- Carries a small solar tracker on a desk: a pedestal at one end, a circuit board at the other.
- Datum: centre of the top face, x along the length.
- Pedestal plate: covers x -53 to -6, y ±24.5. M3 screws at (-43.3, ±20.5) and (-10.2, ±18.3), reaching 6 mm down.
- Under that plate hang four screw heads, 5.5 mm across and 3 mm high, at (-35.2, ±15.3) and (-13.3, ±4.1).
- A servo body, 22.8 x 12.2 mm, centred at (-34.3, 0), reaches 2.5 mm below the top face.
- Circuit board: covers x -1.3 to 52, y -30 to 28. M3 screws at (1.2, 24.7), (49.5, 23.5), (6.3, -27.3) and (34.3, -27.3), reaching 7.4 mm down.
- The moving head's centre of mass swings up to 28 mm sideways; the product must not tip.
- Room: 140 x 80 mm. Mass: up to 150 g.
- Dry and sunlit, indoors and out. 1,000 a year.

The longest screws reach 7.4 mm down, so an 8 mm plate takes them without letting them touch the desk. In acrylic it weighs about 75 g; the same shape in aluminium would weigh about 170 g and miss the limit.

The plate is 120 x 70 mm. That leaves 7 to 8 mm at the ends, beyond the pedestal and the board, and puts the edge 35 mm from the centre line, outside the 28 mm swing.

It is milled, because it needs pockets as well as holes. All pockets are 3.5 mm deep, which clears the 3 mm screw heads by 0.5 mm and the servo by 1 mm and leaves a 4.5 mm floor. The servo's pocket has 1 mm round the body. A cross channel takes the two front screw heads, and two 6.5 mm pockets take the rear ones. The 2.5 mm corner radii suit a 5 mm or smaller cutter.

The eight M3 threads are cut straight into the acrylic. Four 4 mm holes in the corners are left open.

The model, in CadQuery:

```python
"""Base. The origin is the centre of the underside; the brief's datum, the centre of the top face, lies at z = 8."""

import cadquery as cq

SIDES = (1, -1)
M3 = 3
BASE_L, BASE_W, BASE_T, BASE_R = 120, 70, 8, 4
BASE_HOLE, BASE_INSET, BASE_EDGE = 4, 4.5, 0.3
POCKET_D, POCKET_DEEP = 6.5, 3.5  # room for the screw heads under the rear posts
RELIEF_MARGIN, RELIEF_R = 1, 2.5  # room for the pan servo's bottom
CHANNEL_X, CHANNEL_L, CHANNEL_W = -3.2, 13.5, 53  # across the pedestal, for the screw heads under the front posts
SERVO_L = 22.8
SERVO_W = 12.2
SERVO_AXIS = 6.1  # from the nearer end
SERVO_MID = SERVO_AXIS - SERVO_L / 2
PAN_X = -29
POSTS = [(x, s * y) for x, y in ((-6.2, 15.3), (15.7, 4.1)) for s in SIDES]
FOOT_SCREWS = [(x, s * y) for x, y in ((-14.3, 20.5), (18.8, 18.3)) for s in SIDES]
SHIELD_X = -1.3
SHIELD_HOLES = [(2.5, 24.7), (50.8, 23.5), (7.6, -27.3), (35.6, -27.3)]
BASE_TAPS = [(PAN_X + x, y) for x, y in FOOT_SCREWS] + [(SHIELD_X + x, y) for x, y in SHIELD_HOLES]
BASE_POCKETS = [(PAN_X + x, y) for x, y in POSTS[2:]]
RELIEFS = [(PAN_X + SERVO_MID, SERVO_L + 2 * RELIEF_MARGIN, SERVO_W + 2 * RELIEF_MARGIN), (PAN_X + CHANNEL_X, CHANNEL_L, CHANNEL_W)]  # middle, length, width
BASE_HOLES = [(a * (BASE_L / 2 - BASE_INSET), b * (BASE_W / 2 - BASE_INSET)) for a, b in ((-1, -1), (1, -1), (1, 1), (-1, 1))]

base = (
    cq.Workplane("XY")
    .box(BASE_L, BASE_W, BASE_T, centered=(True, True, False))
    .edges("|Z")
    .fillet(BASE_R)
    .faces(">Z")
    .edges()
    .chamfer(BASE_EDGE)
    .faces(">Z")
    .workplane(origin=(0, 0, BASE_T))
    .pushPoints(BASE_HOLES)
    .hole(BASE_HOLE)
    .pushPoints(BASE_TAPS)
    .hole(M3)
    .pushPoints(BASE_POCKETS)
    .hole(POCKET_D, POCKET_DEEP)
)

for x, length, width in RELIEFS:
    relief = (
        cq.Workplane("XY", origin=(x, 0, BASE_T - POCKET_DEEP))
        .box(length, width, POCKET_DEEP, centered=(True, True, False))
        .edges("|Z")
        .fillet(RELIEF_R)
    )
    base = base.cut(relief)

result = base
```
